Inside a tamping rammer's leg, two sets of springs drive the foot from a moving rod. This part sits on the rod's end, between the sets.

Interfaces:
- Cylinder bore 80 mm. The spring seats at its two ends are 390 mm apart, and this part moves midway between them.
- Each set is 245 mm long when free and needs 55 to 65 mm of preload. Its inner spring has a 38 mm bore, is 51 mm outside and must be centred; its outer spring is 76 mm outside and 56 mm inside.
- The rod steps from 25 to 18 mm. The shoulder bears out to 24 mm across. The 18 mm end is 57 mm long, threaded M18 × 1.5 over its last 28 mm, and takes a locknut 18.5 mm high.

Duty:
- Net spring force up to 5.4 kN either way, 11 times a second.
- The cylinder holds oil and air, which must pass from side to side.

Quantity: 1,500 a year.

A disc with a hub on each face answers the brief. It is turned from C45 steel, because the rod's narrow shoulder presses on it: 5.4 kN on the ring between 18 and 24 mm is about 27 MPa, before the nut's own clamping.

The disc is 20 mm thick. That leaves (390 − 20) / 2 = 185 mm for each spring set, so 60 mm of preload. Its edge is 79.6 mm across, 0.2 mm clear of the bore all round, with chamfers on both sides.

The hubs are 36 mm across and enter the inner springs with 1 mm of room all round. They stand 8 mm high above and 6 mm below, so the part is 34 mm long on the rod. The thread starts 29 mm from the shoulder, so the nut can pull tight, and 23 mm of rod is left for it.

Four 8 mm holes on a 54 mm circle pass oil and air, near the gap between the springs. That gap is (56 − 51) / 2 = 2.5 mm wide, so the end coils cover over half of each hole and leave about 20 of its 50 mm² open.

CAD program (CadQuery, mm):

```python
"""Piston end."""

import cadquery as cq

TUBE_BORE = 80
HUB_D = 36
VENT_PCD = 54
VENT_D = 8
PISTON_T, PISTON_BELOW, PISTON_ABOVE = 20, 6, 8
STEM_END_D = 18


def turned(profile):
    """Revolves corners (diameter, z) about Z."""
    return cq.Workplane("XZ").polyline([(d / 2, z) for d, z in profile]).close().revolve(360, (0, 0), (0, 1))


def piston_side(z, way, hub):
    return [(HUB_D - 2, z + way * hub), (HUB_D, z + way * (hub - 1)), (HUB_D, z), (TUBE_BORE - 2.4, z), (TUBE_BORE - 0.4, z - way)]


PISTON_BORE = STEM_END_D + 0.05  # passes over the thread

result = (
    turned([
        (PISTON_BORE, -PISTON_BELOW),
        *piston_side(0, -1, PISTON_BELOW),
        *piston_side(PISTON_T, 1, PISTON_ABOVE)[::-1],
        (PISTON_BORE, PISTON_T + PISTON_ABOVE),
    ])
    .copyWorkplane(cq.Workplane("XY", origin=(0, 0, PISTON_T)))
    .polarArray(VENT_PCD / 2, 0, 360, 4)
    .hole(VENT_D, PISTON_T)
)
```
